A silicone disc, 14 mm across and 3 mm thick, seals the inoculation port of a bioreactor lid. We need the part that holds it down while a needle goes through. Heights count from the port's seat, on which the disc lies.

- The disc should be squeezed by about 20%, and it must be possible to tighten it further once it has taken a set.
- Port: M16 x 1 male thread from 7 to 2 mm below the seat, then a plain nose of 14.6 mm. Its 19 mm hexagon has its top 9 mm below the seat.
- The needle bore under the disc is 5 mm.
- Pressure of 0.5 bar lifts the disc with at most 8 N.
- The nearest fitting, a blind plug, begins 17 mm from the port's axis.
- Steam at 121 °C, ethanol; removed to change the disc.
- Yearly need: 300.

The disc needs an even push all round and an opening in the middle, so this is a screw cap, turned from 316 bar. The steel bears steam and ethanol.

The roof comes to 2.4 mm above the seat, which squeezes the 3 mm disc by 20%. The rim then still stands 1.5 mm above the port's hexagon, and that is the travel left for retightening. The M16 x 1 thread is cut 2.5 mm past the end of the port's thread, so it doesn't bind first.

A 7 mm window shows all of the 5 mm bore's place to the needle, and leaves 3.5 mm of roof all round to press on the 14 mm disc.

Two milled flats, 19 mm apart, take the same spanner as the port. They leave 1.5 mm of wall over the thread. They therefore stop 4 mm short of the open end, where the full 21 mm diameter keeps a ring 2.5 mm thick.

The part in build123d (millimetres):

```python
"""Septum cap, open end down. Heights count from the lid's top face; the port's seat is at z = 13."""

from build123d import *

SQUEEZE = 0.8  # of its thickness is left to the disc
SEPTUM_T = 3
SEPTUM_SEAT = 13
SEPTUM_THREAD = 16
SEPTUM_CAP_D = 21
SEPTUM_CAP_Z = 5.5
SEPTUM_CAP_H = 12
SEPTUM_CAP_TAP = 8
SEPTUM_WINDOW = 7
SEPTUM_HEX = 19
SEPTUM_CAP_FLATS_H = 8
CUT = Mode.SUBTRACT


def turned(*profile, mode=Mode.ADD):
    """Revolves corners (diameter, z) about Z into the part being built."""
    with BuildPart() as body:
        with BuildSketch(Plane.XZ):
            with BuildLine():
                Polyline(*dict.fromkeys((d / 2, z) for d, z in profile), close=True)
            make_face()
        revolve(axis=Axis.Z)
    add(body.part, mode=mode)


def barrel(d, z0, z1, low=0, high=0, mode=Mode.ADD):
    """A round step from z0 up to z1, its low and high edges chamfered; a negative chamfer flares, as at a bore's mouth."""
    turned((0, z0), (d - 2 * low, z0), (d, z0 + abs(low)), (d, z1 - abs(high)), (d - 2 * high, z1), (0, z1), mode=mode)


def wings(width, z0, root=0):
    """Two flats along X from z0 upward, for fingers or a spanner."""
    with BuildPart() as waste:
        with BuildSketch(Plane.YZ):
            with Locations((width / 2 + 10, z0 + 20), (-width / 2 - 10, z0 + 20)):
                RectangleRounded(20, 40, root) if root else Rectangle(20, 40)
        extrude(amount=20, both=True)
    add(waste.part, mode=CUT)


SEPTUM_CEILING = SEPTUM_SEAT + SQUEEZE * SEPTUM_T

with BuildPart() as cap:
    barrel(SEPTUM_CAP_D, SEPTUM_CAP_Z, SEPTUM_CAP_Z + SEPTUM_CAP_H, 0.5, 1.5)
    barrel(SEPTUM_THREAD - 1, SEPTUM_CAP_Z, SEPTUM_CEILING, mode=CUT)
    barrel(SEPTUM_THREAD, SEPTUM_CAP_Z, SEPTUM_CAP_Z + SEPTUM_CAP_TAP, mode=CUT)
    Hole(SEPTUM_WINDOW / 2)
    wings(SEPTUM_HEX, SEPTUM_CAP_Z + SEPTUM_CAP_H - SEPTUM_CAP_FLATS_H)

result = cap.part
```
